- Job: the main wall of one tine's fifth of a grab's bowl, holding wood chips and light waste.
- Datum: hinge axis for heights, grab's centreline for radii.
- The arm's side plates stand on the outer face, 130 to 142 mm each side of the middle, along an arc of R960. Its centre is 545 mm from the centreline and 1,232 below the hinge.
- Like shells stand at 72°. They must nearly touch when shut and never collide.
- Lower neighbour: a 15 mm digging plate, starting 54° below the arc's horizontal, outer faces flush.
- Upper neighbour: a 12 mm strip, 344 mm wide, inner faces flush. It ends in a vee, on the lines through 228 mm to each side at 640 below the hinge and 65 mm at 910.
- Gussets outside prop the wings.
- Load: 14.1 kN of goods; about 8 kPa at the lower edge.
- 100 a year, outdoors.

At 100 a year a press tool for a double curve doesn't pay, so the wall is curved one way only: S355 plate, laser cut flat and rolled to R952 inside.

Goods at 8 kPa load it lightly and gussets prop the wings, so 8 mm is enough. A thicker wall would put weight far out on the tine.

The sides follow the planes halfway to the neighbouring tines, less a small clearance that leaves about 3 mm between two shut shells. At its widest the shell measures about 2,170 mm.

The top is notched to the strip's vee, so that seam runs slantwise and doesn't cross the arm at one height. Beside it the top edge follows a line that lies 665 mm under the hinge at the middle and falls 11° outward. Its outer corners are rounded at R230 and the inner ones, shared with the strip, at R110, which leaves no sharp corner to catch or crack.

The model, in CadQuery:

```python
"""Shell.

The origin is on the hinge axis, 370 mm out from the grab's centreline. X points outward, Y up, and Z along the hinge.
"""

import math
import cadquery as cq

TINES = 5
PITCH = 360 / TINES
HEIGHT = 3080  # flange face over the points
HINGE_R = 370
BELLY = 1232  # widest place of the bowl, under the hinge
STRIP_W = 344
SHELL_REACH, SHELL_R, SHELL_T, SHELL_GAP = 1505, 960, 8, 2
SHELL_TOP, SHELL_TOP_SLOPE, SHELL_CORNER_R, SHELL_FILLET = 665, 11, 230, 110  # top edge, under the hinge at the middle
SHOULDER_ANGLES, SHOULDER_FOOT, SHOULDER_OUT = (12, 14), 6, 4  # the shell's side, where it leaves the seam toward the top edge
VEE = [(228, -640), (65, -910)]  # seam between inner strip and shell, across and up
TIP_SEAM = 54


def tan(angle):
    return math.tan(math.radians(angle))


def both_sides(half):
    """A symmetric outline from its corners on one side of the Y axis."""
    return [*half, *[(-x, y) for x, y in reversed(half)]]


SHELL_C = (SHELL_REACH - HINGE_R - SHELL_R, -BELLY, 0)
WIDE, MARGIN = 2400, 300  # more than any plate's width; how far a trimming outline overshoots
INNER = SHELL_R - SHELL_T


def on_arc(angle):
    """A point of the shell's hollow face, from the centre of its bend."""
    return INNER * math.cos(math.radians(angle)), INNER * math.sin(math.radians(angle))


def sector():
    """A tine's fifth of the bowl, less the gap to its neighbours."""
    apex = SHELL_GAP / tan(PITCH / 2) - HINGE_R
    side = WIDE * tan(PITCH / 2)
    return (
        cq.Workplane("XZ")
        .polyline([(apex, 0), (apex + WIDE, -side), (apex + WIDE, side)])
        .close()
        .extrude(HEIGHT, both=True)
    )


def top(x):
    return x, -SHELL_TOP - x * tan(SHELL_TOP_SLOPE)


def rim(angle):
    x, y = on_arc(angle)
    return (SHELL_C[0] + HINGE_R + x) * tan(PITCH / 2) + SHOULDER_OUT, y - BELLY


def bowl_front():
    """Shell and inner strip as seen from outside: a neck that flares into the shell's top edge."""
    low, high = (rim(a) for a in SHOULDER_ANGLES)
    dx, dy = high[0] - low[0], high[1] - low[1]
    t = (top(low[0])[1] - low[1]) / (dy + dx * tan(SHELL_TOP_SLOPE))
    shoulder = (low[0] + t * dx, low[1] + t * dy)  # where the side meets the top edge
    foot = rim(SHOULDER_FOOT)
    half = [(STRIP_W / 2, 0), top(STRIP_W / 2), shoulder, foot, (foot[0] + MARGIN / 3, -HEIGHT)]
    return (
        cq.Workplane("ZY")
        .polyline(both_sides(half))
        .close()
        .extrude(WIDE, both=True)
        .edges("|X")
        .edges(">>Y[-3]")
        .fillet(SHELL_CORNER_R)
        .edges("|X")
        .edges(">>Y[-2]")
        .fillet(SHELL_FILLET)
    )


def tongue():
    """The inner strip's share of the bowl, down to the vee-shaped seam."""
    half = [(VEE[0][0], 0), *VEE]
    return cq.Workplane("ZY").polyline(both_sides(half)).close().extrude(WIDE, both=True)


# The space inside the bend, cut to the shell's outline
core = (
    cq.Workplane("XY", origin=SHELL_C)
    .lineTo(*on_arc(-TIP_SEAM))
    .threePointArc(on_arc((45 - TIP_SEAM) / 2), on_arc(45))
    .close()
    .extrude(WIDE / 2, both=True)
    .intersect(sector())
    .intersect(bowl_front())
    .cut(tongue())
)

# A plate on its round face, its edges square to the sheet as the laser leaves them
skin = core.faces("%CYLINDER").faces(cq.selectors.AreaNthSelector(-1)).val()

result = cq.Workplane(obj=skin.thicken(SHELL_T))
```
